Sixteen battery cells stand in two rows side by side, and a beam across each end of the rows holds them together as they swell: up to 9 kN a row, spread evenly, in a module of 55 kg at most. From mid-width, the floor and the face that the cells press on, the cells reach from 0.5 to 130.2 mm up; side rails at x ±176.15 hold the beam by M6 screws 10 mm behind the face, 30, 65 and 100 mm up; and two hold-down bars rest 134.2 mm up, with M4 screws 15 mm behind the face at x ±78.95 and ±95.95, as do a heat spreader's ears at x ±150. A plastic carrier covers the first 8.5 mm behind the face from 130.2 mm upwards, and the next part, 23 mm behind the face, mustn't be touched when the beam bows; 6,000 a year, indoors.

Two rows of aged cells put 18 kN on a 352 mm span: 18,000 × 352 / 8 = 792 N m. A flat S355 plate at 200 MPa would need 14 mm and weigh 5 kg. A hollow 6061-T6 extrusion, 20 mm thick with 2.5 mm walls, weighs about 1 kg. Its section modulus is about 5,600 mm³, so it works at 141 MPa. It bows about 2.6 mm, within the 3 mm left behind it.

Three webs join the skins 30, 65 and 100 mm up. Each has an 11 mm round port with a 5 mm core, which is drilled and tapped M6 for 18 mm at both ends. Each screw then carries 18 / 6 = 3 kN.

The body stops at 129.2 mm, below the carrier. Only the rear 10 mm rises on to 134.2 mm, as a bead that seats the hold-down bars and gives their M4 screws 7.5 mm of metal. The constant section needs only sawing, drilling and tapping.

The part in build123d (millimetres):

```python
"""Pressure plate. One at each end of the rows, sized for the 9 kN a row of aged cells."""

from build123d import *

SKIN = 1.2
FILM = 0.5
CELL_W = 173.9
CAN_H = 129.7
LINER, SIDE_PLAY = 1, 0.75
ROW_X, CRADLE_X = (CELL_W + LINER) / 2, CELL_W + 1.5 * LINER + SIDE_PLAY
CELL_Z = SKIN + FILM
CAN_TOP = CELL_Z + CAN_H
SHEET_H = CAN_H - 1
CARRIER_WALL = 2
DECK_Z = CAN_TOP + CARRIER_WALL
SPONGE_FITTED = 2
BAR_SCREW_X = 8.5
BAR_Z = DECK_Z + SPONGE_FITTED
BAR_SCREWS = [s * ROW_X + k * BAR_SCREW_X for s in (-1, 1) for k in (-1, 1)]
PRESS_PLATE, PRESS_WALL, BEAD, SCREW_PORT, PORT_CORE, PORT_TAP = 20, 2.5, 10, 11, 5, 18
TIE_Z = (30, 65, 100)
SPREADER_X = 160
SPREADER_EAR = 20
EAR_X = SPREADER_X - SPREADER_EAR / 2
SIDES = (-1, 1)


def side(s, y, z, x):
    """A place at x on side s, looking outward."""
    return Location((s * x, y, z), (0, s * 90, 0))


def plate_profile():
    """A hollow beam with three screw ports, and a bead on top that takes the screws of the bars. The cells push on its side at 0."""
    inside, high = PRESS_PLATE - 2 * PRESS_WALL, FILM + SHEET_H
    with BuildSketch(Plane.YZ) as profile:
        with Locations((-PRESS_PLATE, 0)):
            Rectangle(BEAD, BAR_Z - SKIN, align=Align.MIN)
        with Locations((-PRESS_PLATE / 2, high / 2)):
            Rectangle(PRESS_PLATE, high)
            Rectangle(inside, high - 2 * PRESS_WALL, mode=Mode.SUBTRACT)
        with Locations([(-PRESS_PLATE / 2, z) for z in TIE_Z]):
            Rectangle(inside, PRESS_WALL)
            Circle(SCREW_PORT / 2)
            Circle(PORT_CORE / 2, mode=Mode.SUBTRACT)
    return profile.sketch


with BuildPart() as plate:
    extrude(plate_profile(), CRADLE_X, both=True)
    with Locations([side(s, -PRESS_PLATE / 2, z, CRADLE_X) for s in SIDES for z in TIE_Z]):
        Hole(6 / 2, PORT_TAP)
    with Locations([(x, BEAD / 2 - PRESS_PLATE, BAR_Z - SKIN) for x in (*BAR_SCREWS, -EAR_X, EAR_X)]):
        Hole(4 / 2, BEAD)

result = plate.part
```
